Each wall of our oven chamber is heated by resistance ribbon wound on a flat carrier, which is the part wanted here: four per oven, 1,200 a year.

The ribbon is nichrome, 3 x 0.15 mm, 2.42 Ω/m. It must come to 14.7 Ω for 245 W at 60 V, so 6.07 m. Heat is lost mostly at the front and rear ends.

Datum: middle of the rear edge; u across, v forward. The heater is 276 mm long, and the wall is flat to u ±110. An earthed steel edge wraps round the heater at u -110. Sheets of mica lie on both faces.

Clamping studs with 6.5 mm flanges stand at u -55, v 9, 131 and 267, and at u 55, v 9, 145 and 267; a sensor stud at u -80, v 131. A heater covers two walls, which meet beyond u 110, and goes on cornerwise: as it passes over the studs it shifts 12 mm toward negative u, so each stud needs that much room on the negative side of its place.

Two nickel strips, 0.5 x 6 mm, join the ribbon's ends: one enters from the rear at u -100 and turns inward at v 21, the other leaves at u 110, v 257. The ribbon reaches 370 °C.

The carrier must insulate at 370 °C and stay flat under clamping, so it is 0.5 mm mica, laser cut to 220 x 276 mm.

The length of ribbon sets the winding. Passes 208 mm wide need 29 crossings, alternately on front and back: 29 x 0.208 = 6.03 m, and the slant and the bends add the rest.

Fourteen notches in each side fix the spacing. They are 3.4 mm wide for the 3 mm ribbon, and 6 mm deep, which keeps its bends 5.6 mm inside the card's edge and away from the earthed steel.

The spacing is uneven on purpose. It is 5 mm at both ends, where most heat is lost, and 14 mm round the middle studs. Their slots stay at least 4.4 mm from the ribbon. The slots are 8 x 20 mm, for the stud flanges and the 12 mm shift.

The nickel strips are as thick as the card and lie in cut-outs, so they add no height. The L-shaped one is keyed against a pull on its lead.

CAD program (build123d, mm):

```python
"""Winding card. Notches space the ribbon; tab and bridge lie flush in it. Origin: the middle of its rear edge."""

import math
from build123d import *

CUT_PLAY = 0.1
HEATER_L = 276
HEATER_REACH = 110
CARD_T = 0.5
RIBBON_W = 3
PASS_L, WINDING_FROM = 208, 21  # 29 passes, 6.07 m, give 14.7 ohms a card, 29.4 a heater
PASS_PITCHES = [5] * 3 + [11] * 6 + [5] * 3 + [14] * 3 + [5] * 3 + [12] * 4 + [5] * 7  # wide round the middle studs; close where back and window draw heat
WINDING = [(-(-1) ** k * PASS_L / 2, WINDING_FROM + sum(PASS_PITCHES[:k])) for k in range(len(PASS_PITCHES) + 1)]
TAB_U = 100
TAB_W = 6
TAB_OUT = 17
STRIP_END = 85  # where tabs and bridge end under the ribbon, from a wall's middle
BRACE_U = 55
BRACE_END = 9
BRACE_STAGGER = 7
BRACE_HOLES = (BRACE_END - HEATER_L / 2, BRACE_STAGGER, HEATER_L / 2 - BRACE_END)
STUD_L = 12
HEATER_SLOT = 8  # it clears the studs' flanges while the wall grows under the heater
SENSOR_U, SENSOR_V = -80, HEATER_L / 2 - BRACE_STAGGER  # thermocouple and cut-out read the wall, by studs through the two end cards: floor and right


def outline(*corners):
    """A face through corners (u, v) or (u, v, radius)."""
    points = [c[:2] for c in corners]
    if sum(a[0] * b[1] - b[0] * a[1] for a, b in zip(points, points[1:] + points[:1])) < 0:
        points.reverse()
    with BuildSketch() as face:
        Polygon(*points, align=None)
        for u, v, radius in (c for c in corners if len(c) == 3):
            fillet(face.vertices().sort_by_distance((u, v, 0))[0], radius)
    return face.sketch


def span(u0, u1, v0, v1):
    """A rectangle by its edges."""
    return outline((u0, v0), (u1, v0), (u1, v1), (u0, v1))


WALL_STUDS = [(s * BRACE_U, HEATER_L / 2 + s * v) for s in (-1, 1) for v in BRACE_HOLES] + [(SENSOR_U, SENSOR_V)]


def stud_slots(studs=WALL_STUDS):
    """They let a heater pass over the studs of both its walls at once."""
    with BuildSketch() as slots:
        with Locations((-STUD_L / 2, 0)), Locations(*studs):
            SlotCenterToCenter(STUD_L, HEATER_SLOT)
    return slots.sketch


def tab_outline():
    """An L, whose foot keys it in the card against a pull."""
    near, far = (WINDING[0][1] + s * TAB_W / 2 for s in (-1, 1))
    outer, inner = (s * TAB_W / 2 - TAB_U for s in (-1, 1))
    return outline((outer, -TAB_OUT, 1), (inner, -TAB_OUT, 1), (inner, near, 1), (-STRIP_END, near, 1), (-STRIP_END, far, 1), (outer, far, 1))


with BuildPart() as card:
    with BuildSketch():
        add(span(-HEATER_REACH, HEATER_REACH, 0, HEATER_L))
        add(stud_slots(), mode=Mode.SUBTRACT)
        with Locations(*[(math.copysign(HEATER_REACH, u), v) for u, v in WINDING[1:-1]]):
            Rectangle(2 * HEATER_REACH - PASS_L, RIBBON_W + 4 * CUT_PLAY, mode=Mode.SUBTRACT)
        offset(tab_outline(), CUT_PLAY, mode=Mode.SUBTRACT)
        with Locations((STRIP_END - CUT_PLAY, WINDING[-1][1])):
            Rectangle(HEATER_REACH, TAB_W + 2 * CUT_PLAY, align=(Align.MIN, Align.CENTER), mode=Mode.SUBTRACT)
    extrude(amount=CARD_T / 2, both=True)

result = card.part
```
